In a robot vacuum cleaner the filter sits in a removable frame, pushed up into a pocket of the bin's lid. Air must not slip past the frame.

- Frame body: 121.2 × 42.7 mm, corner radius 2.6 mm, standing on a ledge of its own, 1.25 mm wide.
- Pocket: 124 × 45.5 mm, corner radius 4 mm, so the gap round the body is 1.4 mm.
- Free height above the ledge: 7.4 mm.
- Suction of up to 1,200 Pa; fine dust on the lower side.
- The frame is held by two finger tabs, and is taken out for cleaning every few weeks.
- 100,000 a year.

Air would pass through the gap round the frame, so the seal fills that gap sideways and doesn't depend on how firmly the finger tabs push the frame up.

It is a closed ring of soft foam, die cut in one piece so that there is no butt joint to leak. The ring is 2 mm wide in a gap of 1.4 mm, a squeeze of 30 %. That seals, and still lets two fingers draw the frame out.

Its inside matches the frame's body and rests on the ledge, which pushes it along when the frame goes in. It is 3 mm high: higher than wide, so it doesn't roll over as it slides up the pocket's wall, and well within the 7.4 mm there. Glue holds it to the frame, so it comes out with the filter and can be wiped.

The part in CadQuery (millimetres):

```python
"""Filter seal."""

import cadquery as cq

FRAME_X = 62
FRAME_Y = (-119, -73.5)
FRAME_STEP, FRAME_SEAL = 1.4, (2, 3)  # room for the foam round the frame; its width and height


def frame_block(more=0):
    return (
        cq.Workplane("XY")
        .center(0, (FRAME_Y[0] + FRAME_Y[1]) / 2)
        .rect(2 * (FRAME_X + more), FRAME_Y[1] - FRAME_Y[0] + 2 * more)
        .extrude(FRAME_SEAL[1])
        .edges("|Z")
        .fillet(4 + more)
    )


seal = frame_block(FRAME_SEAL[0] - FRAME_STEP).cut(frame_block(-FRAME_STEP))

result = seal
```
